Sprung ankle and hip hinges on an exoskeleton each need a case that holds two opposed coil springs and rocks between two jaws 31 mm apart. Measured along the case from its rocking axis, the first spring sits at 5 mm and a removable end stop holds the second at 84 mm; each spring is 25 mm across and 37.5 mm long as fitted, with a 4 mm piston of 25.5 mm diameter between them, on a 10 mm rod that leaves past the rocking axis. Two 6 mm pins enter from the jaws, each through a bush 7 mm long that starts at the jaw's inner face, and end 6.5 mm from the rod's centre line. Up to 2.4 kN acts along the rod in either direction, indoors and dry, and we build eight a year.

The jaws leave 31 mm and the piston needs 25.5, so the wall has to be thin. I turn the case from 7075, 30 mm outside with a 26 mm bore, which leaves 0.5 mm to each jaw and 2 mm of wall.

The near end stays solid for 11 mm. It seats the first spring, guides the rod in a 10.03 mm reamed bore and holds both pins. Each pin grips over 8.5 mm, so half of 2.4 kN presses with a mean of 1,200 / (6 × 8.5) = 23.5 MPa. But each pin is a stub, which its bush loads 19 mm from the rod's centre line, 8.25 mm outside the middle of the grip. That tilts it and raises the pressure at the case's surface to 23.5 × (1 + 6 × 8.25 / 8.5) = 160 MPa, about a third of the yield strength of 7075-T6. The pins stop short of the rod's bore.

The far end is threaded M27 × 1 for a screwed plug, so the springs can be loaded and changed from one side. The wall there is 1.5 mm, or 134 mm², and 2.4 kN gives 18 MPa. The pin holes are reamed in line, so that the case rocks freely.

The model, in CadQuery:

```python
"""Spring barrel."""

import cadquery as cq

TRUNNION_PIN = 6
BARREL_D = 30
BARREL_MOUTH = -6
BARREL_FLOOR = 5
BARREL_THREAD = 27
PLUG_THREAD = 6
DIE_SPRING, DIE_PRELOAD, PISTON, PISTON_ROD = (25, 12.5, 38), 0.5, 4, 10  # ISO 10243 heavy, 219 N/mm: 184 N m/rad at the ankle and 737 in hip rotation
DIE_FITTED = DIE_SPRING[2] - DIE_PRELOAD
BARREL_ROOF = BARREL_FLOOR + 2 * DIE_FITTED + PISTON

PRESS, SLIP = -0.03, 0.03  # reamed holes against the pin's size

end = BARREL_ROOF + PLUG_THREAD
rod_r = (PISTON_ROD + SLIP) / 2
barrel = (
    cq.Workplane("XZ")
    .polyline([
        (rod_r, BARREL_MOUTH), (BARREL_D / 2, BARREL_MOUTH), (BARREL_D / 2, end), (BARREL_THREAD / 2, end),
        (BARREL_THREAD / 2, BARREL_ROOF - 1), (26 / 2, BARREL_ROOF - 1), (26 / 2, BARREL_FLOOR), (rod_r, BARREL_FLOOR),
    ])  # M27 x 1 for the plug
    .close()
    .revolve(360, (0, 0, 0), (0, 1, 0))
    .faces("<Z").edges(cq.selectors.RadiusNthSelector(0)).chamfer(0.3)
    .faces("<Z").edges(cq.selectors.RadiusNthSelector(-1)).chamfer(0.5)
)
trunnion_hole = cq.Workplane("XZ").circle((TRUNNION_PIN + PRESS) / 2).extrude(BARREL_D, both=True)

result = barrel.cut(trunnion_hole)
```
